- Corner post of a refuse drawer. The same piece stands front left and rear right.
- Datum: hinge axis of the drawer's floor, which crosses the front post sideways on a 6 mm pin.
- Lengthwise bars, 20 mm square, butt on one face with their axes 55, 250, 335 and 475 mm above the datum.
- Crosswise bars of the same size butt on the inward face at 75 and 448 mm; the lower one exists only at the rear.
- A thin end wall of the bin fastens to the same face as the lengthwise bars, between them.
- Fixed parts pass 39 mm below the datum and 497 mm above it.
- The bin holds up to 400 N of waste; allow 100 N on the pin.
- Splashes from leaking bags. Six a year.

Bars meet this post on two faces, and a wall fastens between those on one of them, so 20 mm profile with a slot in each face suits it, sawn from 6063-T6 and anodised against what leaks.

It is 497 mm long. The foot ends 12 below the hinge axis, which leaves 9 mm of metal under the pin's hole; the top is flush with the highest bar.

Six 5.5 mm cross holes take M5 screws into the bars' ends: four through one pair of faces, two at right angles. They are at different heights, so they don't meet. Each head sits 6.1 deep in a 9.5 mm counterbore, where it bears on the core and stays below the surface.

The pin passes through a plain 6.1 mm hole. Drilling every post alike means that the rear one has an unused pin hole and the front one an unused screw hole. That is cheaper than keeping two kinds.

CAD program (CadQuery, mm):

```python
"""Cage post A.

z runs up from the post's foot, which is 12 below the hinge axis; x points away from the lengthwise bars, y away from the crosswise ones.
The heights among the constants are above the ground, where the hinge axis is at 515.
"""

import cadquery as cq

opening, lip, wide, straight, deep, core, hole, head = 6.2, 1.8, 11, 3.4, 6.1, 4.2, 5.5, 9.5
FRAME, CAGE = 30, 20
BEAM_Z = 750
BEAM_SLOTS = (BEAM_Z - FRAME / 2, BEAM_Z + FRAME / 2)
CAGE_LOW, CAGE_TOP = 503, 1000
RACK_Z = 850
SIDE_BARS, CROSS_BARS = (570, BEAM_SLOTS[1], RACK_Z, 990), (590, 963)
HINGE_Z = 515
RIB_PIN_D = 6

# Slotted aluminium profile, slot 6 at 20 mm
h, length = CAGE / 2, CAGE_TOP - CAGE_LOW
half = [(h + 1, opening / 2), (h - lip, opening / 2), (h - lip, wide / 2), (h - straight, wide / 2), (h - deep, wide / 2 - deep + straight)]
groove = cq.Workplane("XY").polyline([(x, -y) for x, y in half[::-1]] + half).close().extrude(length)

piece = (
    cq.Workplane("XY")
    .rect(CAGE, CAGE)
    .extrude(length)
    .edges("|Z")
    .fillet(CAGE / 15)
    .faces(">Z")
    .workplane()
    .hole(core)
)
for a in (0, 90, 180, 270):
    piece = piece.cut(groove.rotate((0, 0, 0), (0, 0, 1), a))

# Where the counterbores of a bar open
rear = cq.Workplane("YZ", origin=(h, 0, 0))
right = cq.Workplane("ZX", origin=(0, h, 0))

result = (
    piece.copyWorkplane(rear)
    .pushPoints([(0, z - CAGE_LOW) for z in SIDE_BARS])
    .cboreHole(hole, head, deep, CAGE)
    .copyWorkplane(right)
    .pushPoints([(z - CAGE_LOW, 0) for z in CROSS_BARS])
    .cboreHole(hole, head, deep, CAGE)
    .copyWorkplane(right)
    .pushPoints([(HINGE_Z - CAGE_LOW, 0)])
    .hole(RIB_PIN_D + 0.1, CAGE)
)
```
